We want a two-blade propeller for a racing quadcopter, 127 mm in diameter with 3 inch pitch, that turns clockwise seen from above and pushes air down. It should give 3.9 N at 20,000 rpm. The hub stands on a flat 10 mm seat, which is the datum, over a 5 mm stud that rises 11 mm. The nut above needs at least 5 mm of that stud.

Below the seat the motor's top is a cone, 11 mm across at 0.7 mm down and 23 mm across at 3.5 mm down, and the blades must clear it. Beginners will hit gates with it, so it should bend before it shatters, and it must be cheap to throw away. Each craft carries two of this hand, 8,000 a year before spares.

A cheap part with twisted blades, at 8,000 a year and more as spares, justifies a mould. PA6 is tough enough to bend in a knock where a stiffer, glass-filled plastic would snap.

Blade angle falls from 26 degrees near the hub to 11 at the tip. From 44 mm radius outward that gives 3 inches of pitch: 2π x 44 x tan 15.5° = 77 mm. Further in the pitch is lower. The blade is widest, 14.4 mm, between 24 and 34 mm radius. It thins from 2 mm at the root to 0.9 at the tip, as pull and bending both fall off outward. The edges keep a 0.5 mm land, so that the plastic fills them.

The hub is 10.5 mm across and 5.5 high, which leaves the nut 5.5 mm of stud. Plastic enters through a disc across the top of the bore, so both blades fill alike. That disc is then drilled out to 5.1 mm.

CAD program (build123d, mm):

```python
"""Propeller CW."""

import math
from build123d import *

PROP_HUB_D, PROP_HUB_H, PROP_BORE, HUB_CROWN, BLADE_LAND = 10.5, 5.5, 5.1, 0.08, 0.5
GATE_T, BORE_DRAFT = 1.2, 0.05  # a disc gate across the top of the bore, drilled out after moulding
BLADE = [(2.2, 8.4, 23, 2.0, 2.3), (8, 10.6, 26, 1.8, 2.1), (15, 13, 25, 1.6, 1.8), (24, 14.4, 22, 1.4, 1.9),
         (34, 14.4, 18.5, 1.3, 2.3), (44, 13.2, 15.5, 1.2, 2.6), (52, 11.6, 13, 1.1, 2.8), (57.5, 10, 12, 1.1, 2.9),
         (61, 8.2, 11.5, 1.0, 2.9), (62.7, 6.2, 11, 1.0, 2.9), (63.5, 3.8, 11, 0.9, 2.9)]
DOWN = (Align.CENTER, Align.CENTER, Align.MAX)
CUT = Mode.SUBTRACT


def rounded(points, radius=0):
    """A face through corners (x, y) or (x, y, radius of their own)."""
    with BuildSketch(mode=Mode.PRIVATE) as sketch:
        with BuildLine():
            Polyline([p[:2] for p in points], close=True)
        make_face()
        for x, y, *own in points:
            if r := own[0] if own else radius:
                fillet(sketch.vertices().sort_by_distance((x, y, 0))[0], r)
    face = sketch.sketch.face()
    return face if face.normal_at().Z > 0 else -face


def turned(profile, radius=0):
    """The solid that a profile of (radius, height) corners sweeps about z."""
    with BuildPart(mode=Mode.PRIVATE) as part:
        with BuildSketch(Plane.XZ):
            add(rounded(profile, radius))
        revolve(axis=Axis.Z)
    return part.part


def blade_section(radius, width, angle, thick, z, hand):
    """A flat-bottomed aerofoil. hand 1 leads with +y, and so turns anticlockwise."""
    def point(chord, lift):
        y = (0.5 - chord) * width
        return radius, hand * y, z + y * math.tan(math.radians(angle)) + lift
    crest = [(0, 0), (0.12, 0.65), (0.35, 1), (0.7, 0.68), (1, 0)]
    with BuildLine(mode=Mode.PRIVATE) as line:
        Polyline(point(1, BLADE_LAND), point(1, 0), point(0, 0), point(0, BLADE_LAND))
        Spline([point(chord, BLADE_LAND + share * (thick - BLADE_LAND)) for chord, share in crest])
    return Face(Wire(line.edges()))


def propeller_blank(hand):
    r = PROP_HUB_D / 2
    with BuildPart() as blade:
        loft([blade_section(*row, hand) for row in BLADE])
    with BuildPart() as part:
        add(turned([(0, 0), (r - HUB_CROWN, 0), (r, PROP_HUB_H / 2), (r - HUB_CROWN, PROP_HUB_H), (0, PROP_HUB_H)]))
        with PolarLocations(0, 2):
            add(blade.part)
    return part.part


def propeller_bore():
    """The moulded part of the bore for an M5 stud, up to the gate; it widens downward, for draft."""
    return turned([(0, 0), (PROP_BORE / 2 + BORE_DRAFT, 0), (PROP_BORE / 2, PROP_HUB_H - GATE_T), (0, PROP_HUB_H - GATE_T)])


hand = -1

with BuildPart() as part:
    add(propeller_blank(hand))
    add(propeller_bore(), mode=CUT)
    with Locations((0, 0, PROP_HUB_H)):
        Cylinder(PROP_BORE / 2, GATE_T, align=DOWN, mode=CUT)

result = part.part
```
